The toothed foot of a strap gripper hangs on a hinge under a swinging leg. When the leg lifts it, a light spring must turn it until it stands about level. Otherwise its heel or toe could hang in the strap's way.

Datum: the hinge axis, gripper closed.
- Hinge pin: 4 mm.
- Free gap along the pin, between the foot's lug and the leg: 1.8 mm.
- The foot's upper face lies 3.9 mm below the axis.
- The leg's face lies 3.9 mm above the axis, tilted 13 degrees down toward the tail.
- The foot turns 40 degrees against the leg as it lifts, toe downward. At the end of that travel the spring must still give at least 2 N mm.
- Oil and strap dust get in.
- One per tool, 6,000 a year.

Only 1.8 mm is free along the pin, so a torsion spring of thin wire fits best. With 0.4 mm spring steel, about 2.4 turns take up 1.4 mm.

The coil's mean radius is 2.45 mm, which leaves 0.25 mm round the pin when the gripper is closed and the spring is wound. Both legs point toward the nose. One, 4.9 mm long, presses on the foot's upper face, and the other, 4.7 mm long, on the leg. Neither needs a hole or hook.

The rate is about 0.11 N mm per degree. Wound 65 degrees when closed, the spring gives 7.4 N mm. After the foot has turned 40 degrees, 25 remain and give 2.8 N mm. The wire's highest stress is about 1,250 MPa when closed, which is high but usual for fine spring wire.

CAD program (FreeCAD, mm):

```python
"""Foot spring, drawn wound, as in the closed gripper; free, its legs stand 65 degrees further apart.

Z is the hinge axis, Y points up and X toward the tail.
"""

import math
import FreeCAD as App
import Part
from FreeCAD import Vector


def polar(r, angle):
    return Vector(r * math.cos(math.radians(angle)), r * math.sin(math.radians(angle)), 0)


FOOT_SPRING = (0.4, 2.45, 2, (4.9, 196), (4.7, 150))
COIL_GAP = 1.04


def spring_wrap(coils, first, last):
    return 360 * coils + 180 + last[1] - first[1]


def spring_path(wire, r, coils, first, last):
    """From the tip of the first leg, round the coils toward -Z, to the tip of the last."""
    pitch = COIL_GAP * wire
    helix = Part.makeHelix(pitch, pitch * spring_wrap(coils, first, last) / 360, r, 0, True)
    helix.rotate(Vector(0, 0, 0), Vector(1, 0, 0), 180)
    helix.rotate(Vector(0, 0, 0), Vector(0, 0, 1), first[1] + 90)
    coil = helix.Edges[0]
    start = coil.firstVertex().Point
    end = coil.lastVertex().Point
    return Part.Wire([
        Part.LineSegment(start + polar(*first), start).toShape(),
        coil,
        Part.LineSegment(end, end + polar(*last)).toShape(),
    ])


def torsion_spring(wire, r, coils, first, last):
    path = spring_path(wire, r, coils, first, last)
    tip = polar(r, first[1] + 90) + polar(*first)
    profile = Part.Wire([Part.Circle(tip, polar(1, first[1] + 180), wire / 2).toShape()])
    return path.makePipeShell([profile], True, False)


result = torsion_spring(*FOOT_SPRING)
Part.show(result)
```
